Two straps hold a vehicle's 12 kg battery down on its foam strips, even when a jolt throws it upward at 5 g, which puts 295 N on each. The battery is 260 mm wide and 140 mm high; its underside stands 7 mm above the face on which the strap's ends rest once the foam is squeezed from 10 mm. Counted from the battery's mid-line, an M6 screw with a 12 mm washer fastens each end at 148 mm, and small errors in the positions of the threads must be taken up. Crews remove the battery with hand tools, in a damp hull, and 60 straps are needed yearly.

A rigid bridge sets the squeeze of the foam by its own height, so nobody has to judge a tension. It is 147 mm high inside: 140 for the battery and 7 for the foam, which then holds the battery up against the strap without rattle. The inside width of 262 mm leaves 1 mm each side.

I make it from 2 mm aluminium 5052, 30 mm wide, laser-cut and folded four times, the feet first while the legs are still free.

A rigid battery loads the bridge near its corners, so the feet are the weak place. Each takes 147 N, about 10 mm from the edge of the screw's washer: 147 x 10 / (30 x 2² / 6) = 74 MPa, half the yield.

The feet are 26 mm long, enough for the washer. Their 8 mm holes give the M6 screws 1 mm of play all round.

The part in CadQuery (millimetres):

```python
"""Battery strap."""

import cadquery as cq

SIDES = (1, -1)  # right, left
sheet_t = 2  # thickness, and inside radius of the bends
battery = (260, 380, 140)
pad_gap = 7
strap_w, strap_foot = 30, 26
stud_hole = 8
strap_bolt_x = battery[0] / 2 + 1 + strap_foot - 9


def hat_profile(half, height, foot, t):
    """Section of a bridge whose inside is 2 x half wide and height high, standing on two feet."""
    return [
        (-half - foot, 0), (-half, 0), (-half, height), (half, height), (half, 0), (half + foot, 0),
        (half + foot, t), (half + t, t), (half + t, height + t),
        (-half - t, height + t), (-half - t, t), (-half - foot, t),
    ]


half = battery[0] / 2 + 1
height = battery[2] + pad_gap
bend_x = half + 2 * sheet_t  # the bends lie within this, the ends of the feet beyond

strap = (
    cq.Workplane("XZ")
    .polyline(hat_profile(half, height, strap_foot, sheet_t))
    .close()
    .extrude(strap_w / 2, both=True)
)

# inside of the bends, then outside
strap = (
    strap.edges("|Y")
    .filter(lambda e: abs(e.Center().x) < bend_x and sheet_t / 2 < e.Center().z < height + sheet_t / 2)
    .fillet(sheet_t)
)
strap = (
    strap.edges("|Y and (>Z or <Z)")
    .filter(lambda e: abs(e.Center().x) < bend_x)
    .fillet(2 * sheet_t)
)

result = (
    strap.copyWorkplane(cq.Workplane("XY"))
    .pushPoints([(s * strap_bolt_x, 0) for s in SIDES])
    .circle(stud_hole / 2)
    .cutBlind(sheet_t)
)
```
